This fitting joins a braided rubber air hose, 5 mm bore and 10 mm outside, to the upright outlet of a glass-filled plastic elbow. Taking the elbow's top face as datum, the outlet is a 13 mm round column and the axis of its 3.4 mm cross passage lies 15 mm below; the hose leaves straight up and is clamped from outside by a soft metal sleeve 11 mm long. Working pressure is 6 bar with 15 bar as the worst case, which pulls on the hose with about 30 N, users also tug and bend it, and 100,000 a year go into damp garages.

The fitting must grip rubber at one end and plastic at the other, with an air passage between. I turn it from 12 mm hexagon brass bar and nickel plate it against damp.

- **Hose end.** Three saw-tooth barbs of 5.8 mm stretch the 5 mm hose, and their shoulders bite when it is pulled. A 6.4 mm cone at the foot stretches it most and helps to seal, but its wide end lies on the collar, so it has no free shoulder to hold with. The barbs stand on a 5 mm core, 12 mm long, which gives the clamping sleeve something firm to press on.
- **Root.** It is 6.6 mm across and 11 mm long, so it ends 4 mm above the cross passage's axis and leaves 3.2 mm of plastic round it. The elbow is moulded round it and locks in two 5.2 mm grooves. Their shoulders total 26 mm², so 30 N gives about 1.2 MPa.
- **Collar.** The bar's own hexagon, 4 mm high, sits on the elbow's face.
- **Passage.** At 2.6 mm it leaves 1.2 mm of brass in the barbed core.

CAD program (FreeCAD, mm):

```python
"""Hose tail."""

from math import cos, pi, sin, sqrt

import FreeCAD as App
import Part
from FreeCAD import Vector

TAIL_HEX = 12
TAIL_HEX_H = 4
TAIL_L = 11
ROOT_D = 6.6
ROOT_GROOVE_D = 5.2
ROOT_GROOVE_W = 1
BARB_D, BARB_L, BARB_BORE, BARB_ROOT_D, BARB_RISE, BARB_STEP, BARBS = 5.8, 12, 2.6, 6.4, 2, 3, 3
HOSE_BORE = 5


def root(length):
    """The root of a hose fitting, below z = 0: the plastic shrinks on to it and locks in its two grooves."""
    part = Part.makeCylinder(ROOT_D / 2, length, Vector(0, 0, -length))
    for k in (1, 2):
        base = Vector(0, 0, -k * length / 3 - ROOT_GROOVE_W / 2)
        groove = Part.makeCylinder((ROOT_D + 1) / 2, ROOT_GROOVE_W, base).cut(
            Part.makeCylinder(ROOT_GROOVE_D / 2, ROOT_GROOVE_W, base)
        )
        part = part.cut(groove)
    return part


def barbed(collar, start, length):
    """Makes a hose fitting of its collar: a root below it, saw-tooth barbs from the height start, and the passage."""
    barbs = []
    for k, d in enumerate([BARB_ROOT_D] + BARBS * [BARB_D]):
        z = start + k * BARB_STEP
        barbs.append(Part.makeCone(d / 2, HOSE_BORE / 2, BARB_RISE, Vector(0, 0, z)))
        barbs.append(Part.makeCylinder(HOSE_BORE / 2, BARB_STEP - BARB_RISE, Vector(0, 0, z + BARB_RISE)))
    passage = Part.makeCylinder(BARB_BORE / 2, length + start + BARB_L, Vector(0, 0, -length))
    return collar.multiFuse([root(length)] + barbs).cut(passage)


# A hexagon along z, with two corners on x
corner_r = TAIL_HEX / sqrt(3)
corners = [Vector(corner_r * cos(k * pi / 3), corner_r * sin(k * pi / 3), 0) for k in range(6)]
hexagon = Part.Face(Part.makePolygon(corners + [corners[0]])).extrude(Vector(0, 0, TAIL_HEX_H))

# The 45 degree cone that takes off the hexagon's upper corners
top_r = (TAIL_HEX - 0.4) / 2
cone = Part.makeCone(top_r + TAIL_HEX_H, top_r, TAIL_HEX_H)

tail = barbed(hexagon.common(cone), TAIL_HEX_H, TAIL_L)

result = tail
Part.show(result)
```
